The first gear in a small gear motor sits on the motor's shaft and drives a crown gear at right angles.

Measured along the shaft from the motor's front face:
- The shaft is 2 mm thick, knurled at its end, and ends at 9.3. The motor's nose takes up the first 1.6.
- The crown gear has 26 teeth of module 0.5, 20°, lying at 7.55 to 8.35. Its teeth will be cut to suit this gear. The stage reduces 3.25 to 1.
- On the side away from the crown, another gear's flat face passes 3.25 mm from the shaft's axis and must not be touched.

Stall torque is 2.9 N mm, at any moment and in both directions; free speed is 11,500 rpm. It must stay on the shaft without glue. We fit 12,000 a year.

A ratio of 3.25 on 26 teeth means 8 teeth, on a pitch circle of only 4 mm. The trouble is the wall between tooth root and bore.

Without profile shift the root would lie at 1.375 mm radius, 0.4 mm outside the bore. A shift of +0.25 raises it to 1.5 mm and leaves 0.52 mm, with thicker teeth as well. The tips then reach 2.63 mm, which clears the passing gear by 0.6 mm.

I mould it in acetal, which is quiet at 11,500 rpm. At stall the teeth carry 2.9 / 2 = 1.5 N.

The bore is 1.96 mm, a press of 0.04 mm on the 2 mm shaft, and the knurl bites into it. The teeth keep their full thickness, as the crown can give the backlash.

At 4 mm long and flush with the shaft's end, the pinion covers the crown's teeth with about 1 mm over on one side and 2 mm on the other.

The model, in FreeCAD:

```python
"""Motor pinion. z = 0 is its end toward the motor, 5.3 mm from the motor's front face."""

import math
import FreeCAD as App
import Part
from FreeCAD import Vector

MODULE, PRESSURE_ANGLE, TOOTH_THINNING = 0.5, 20, 0.06
MOTOR_PINION = (8, 0.25)
CROWN_PINION = (9, 0.4)
PINION_L = 4
PINION_PRESS = 0.04
MOTOR_SHAFT_D = 2


def polar(radius, radians):
    return Vector(radius * math.cos(radians), radius * math.sin(radians), 0)


def involute(radians):
    return math.tan(radians) - radians


def half_tooth(gear, radius):
    """Half the angle that an involute tooth takes up at that radius. The motor pinion keeps its full teeth: the crown takes their backlash."""
    (teeth, shift), alpha = gear, math.radians(PRESSURE_ANGLE)
    base = MODULE * teeth / 2 * math.cos(alpha)
    thickness = MODULE * (math.pi / 2 + 2 * shift * math.tan(alpha)) - (0 if gear == MOTOR_PINION else TOOTH_THINNING)
    return thickness / (MODULE * teeth) + involute(alpha) - involute(math.acos(min(base / radius, 1)))


def gear_outline(gear):
    """A spur gear with a tooth on +x. Only CROWN_PINION, another gear that is not built here, has its tips shortened to keep a land."""
    teeth, shift = gear
    pitch = MODULE * teeth / 2
    root, tip = pitch + MODULE * (shift - 1.25), pitch + MODULE * (shift + (0.8 if gear == CROWN_PINION else 1))
    start = max(root, pitch * math.cos(math.radians(PRESSURE_ANGLE)))
    flank = (start, (start + tip) / 2, tip)
    step, foot = 2 * math.pi / teeth, half_tooth(gear, start)
    tooth = []
    for s in (1, -1):
        tooth.append(Part.Arc(*[polar(r, s * half_tooth(gear, r)) for r in flank]).toShape())
        if start > root:
            tooth.append(Part.LineSegment(polar(root, s * foot), polar(start, s * foot)).toShape())
    tooth.append(Part.Arc(*[polar(tip, s * half_tooth(gear, tip)) for s in (-1, 0, 1)]).toShape())
    tooth.append(Part.Arc(polar(root, foot), polar(root, step / 2), polar(root, step - foot)).toShape())
    edges = [edge.rotated(Vector(0, 0, 0), Vector(0, 0, 1), k * 360 / teeth) for k in range(teeth) for edge in tooth]
    return Part.Face(Part.Wire(Part.sortEdges(edges)[0]))


pinion = gear_outline(MOTOR_PINION).extrude(Vector(0, 0, PINION_L))
pinion = pinion.cut(Part.makeCylinder((MOTOR_SHAFT_D - PINION_PRESS) / 2, PINION_L))

result = pinion
Part.show(result)
```
